Operators slide a flat format tool under a picking robot's carrier plate, from the front. You design the guide on the carrier's left side, seen from the front, which holds the tool's edge up.

Zero is the carrier's top face, with x forward from the tool's axis. The plate is 12 mm thick; its side runs from x = −113 to 97 and has six M4 threads, 6 mm down, from x = 74 backward at a pitch of 35.5 mm. The tool's edge is 11 mm thick, with its lower corner chamfered by 2 mm, and lies directly under the plate; the tool is 207 mm wide, and the carrier 208. At least 4 mm of the edge should rest on your part.

In an emergency stop each side carries 225 N downward. The tool is changed by hand several times a shift, often without a clear view, so it must find its way in. The part is wiped down daily and touched by hands. Quantity: 100 a year.

An edge that rubs in and out several times a shift would wear through an anodised layer, so I choose stainless 304 sheet, 1.9 mm thick. Cutting by laser and folding needs no tooling of its own.

The section is an L: a web 25 mm high on the carrier's side, and a lip that reaches 7.1 mm in from there. Between plate and lip 11.1 mm stay free for the 11 mm edge. Folding holds the lip's height only to about ±0.2 mm, which can use up that 0.1 mm of play, so the rail is screwed on with an 11.1 mm gauge between plate and lip; its holes let it shift by 0.25 mm each way on the M4 screws. Even with all 225 N at the lip's edge, the fold, 213 mm long, bends with 225 × (7.1 + 0.95)/(213 × 1.9²/6) = 14.1 MPa, with the lever taken to the middle of the web.

At the front, web and lip run on past the plate and flare by 15° over 16 mm, the web outward and the lip down. This opens the mouth by about 4 mm each way. The fold stops 3 mm before the flare, so that the two can bend separately.

Six 4.5 mm holes take the screws. Tumbling breaks the edges, and polishing makes the rail easy to wipe. Tumbling alone would leave the four front corners square, just where hands push the tool in without a clear view. So I round the web's two by 5 mm, and those of the lip, which is only 5.1 mm wide there, by 2 mm.

CAD program (build123d, mm):

```python
"""Left rail."""

import math
from build123d import *

def polar(radius, angle):
    return radius * math.cos(math.radians(angle)), radius * math.sin(math.radians(angle))


CLEARANCE = {3: 3.4, 4: 4.5, 5: 5.5, 6: 6.6, 8: 9}
CARRIER_BACK = -113
RAIL_T, RAIL_HEIGHT, RAIL_LIP, RAIL_BEND, RAIL_CORNER, LIP_CORNER = 1.9, 25, 9, 2, 5, 2
RAIL_RELIEF, RAIL_FLARE, RAIL_NOSE, FLARE = 100, 103, 16, 15  # where the fold ends and the nose bends, its length and angle
RAIL_SCREWS, RAIL_SCREW_Z = [74 - 35.5 * k for k in range(6)], -6
CUT = Mode.SUBTRACT


def half_section(points):
    """Half of a turned piece's section, from (radius, z); a third number is a chamfer, or a radius if negative."""
    with BuildSketch(Plane.XZ) as section:
        with BuildLine():
            Polyline(*[p[:2] for p in points], close=True)
        make_face()
        for r, z, edge in [p for p in points if len(p) == 3]:
            corner = section.vertices().sort_by_distance((r, z, 0))[0]
            chamfer(corner, edge) if edge > 0 else fillet(corner, -edge)
    return section.sketch


def turned(points):
    with BuildPart() as body:
        revolve(half_section(points), Axis.Z)
    return body.part


def sleeve(bore, outside, bottom, top):
    return turned([(bore / 2, bottom), (outside / 2, bottom), (outside / 2, top), (bore / 2, top)])


def plain(size, depth):
    return sleeve(0, size, -depth, 0)


def facing(point, way):
    """A place whose z points out of the work along way."""
    return Plane(origin=point, z_dir=way).location


def bore_at(places, hole):
    """Takes a hole out of the piece that is being built, at each place."""
    with Locations(*places):
        add(hole, mode=CUT)


def flared_strip(plane):
    """A rail's web or lip, seen on edge: x runs along it, and its nose bends toward +y."""
    centre = Vector(RAIL_FLARE, RAIL_T + RAIL_BEND)
    inner, outer = (centre + Vector(polar(radius, FLARE - 90)) for radius in (RAIL_BEND, RAIL_BEND + RAIL_T))
    nose = Vector(polar(RAIL_NOSE, FLARE))
    with BuildSketch(plane) as strip:
        with BuildLine():
            Polyline((RAIL_FLARE, RAIL_T), (CARRIER_BACK, RAIL_T), (CARRIER_BACK, 0), (RAIL_FLARE, 0))
            TangentArc((RAIL_FLARE, 0), outer, tangent=(1, 0))
            Polyline(outer, outer + nose, inner + nose, inner)
            TangentArc((RAIL_FLARE, RAIL_T), inner, tangent=(1, 0))
        make_face()
    return strip.sketch


def make_right_rail():
    """Lies on the carrier's side at y = 0; a format tool slides in on its lip, and the flared nose leads it."""
    fold = RAIL_BEND + RAIL_T
    with BuildPart() as rail:
        extrude(flared_strip(Plane.XY), amount=RAIL_HEIGHT - fold, dir=(0, 0, -1))
        fillet(rail.edges().group_by(Axis.X)[-2], RAIL_CORNER)  # the web's two front corners
        with BuildSketch(Plane.YZ.offset(CARRIER_BACK)):
            with Locations((-RAIL_BEND, fold - RAIL_HEIGHT)):
                Circle(fold)
                Circle(RAIL_BEND, mode=CUT)
                Rectangle(fold, fold, align=(Align.MIN, Align.MAX), mode=Mode.INTERSECT)
        extrude(amount=RAIL_RELIEF - CARRIER_BACK, dir=(1, 0, 0))
        extrude(flared_strip(Plane(origin=(0, -RAIL_BEND, RAIL_T - RAIL_HEIGHT), x_dir=(1, 0, 0), z_dir=(0, 1, 0))), amount=RAIL_LIP - fold, dir=(0, -1, 0))
        fillet(rail.edges().group_by(Axis.Z)[1], LIP_CORNER)  # the lip's two, at the low end of its nose
        bore_at([facing((x, RAIL_T, RAIL_SCREW_Z), (0, 1, 0)) for x in RAIL_SCREWS], plain(CLEARANCE[4], RAIL_T))
    return rail.part


with BuildPart() as rail:
    add(mirror(make_right_rail(), Plane.XZ, mode=Mode.PRIVATE))

result = rail.part
```
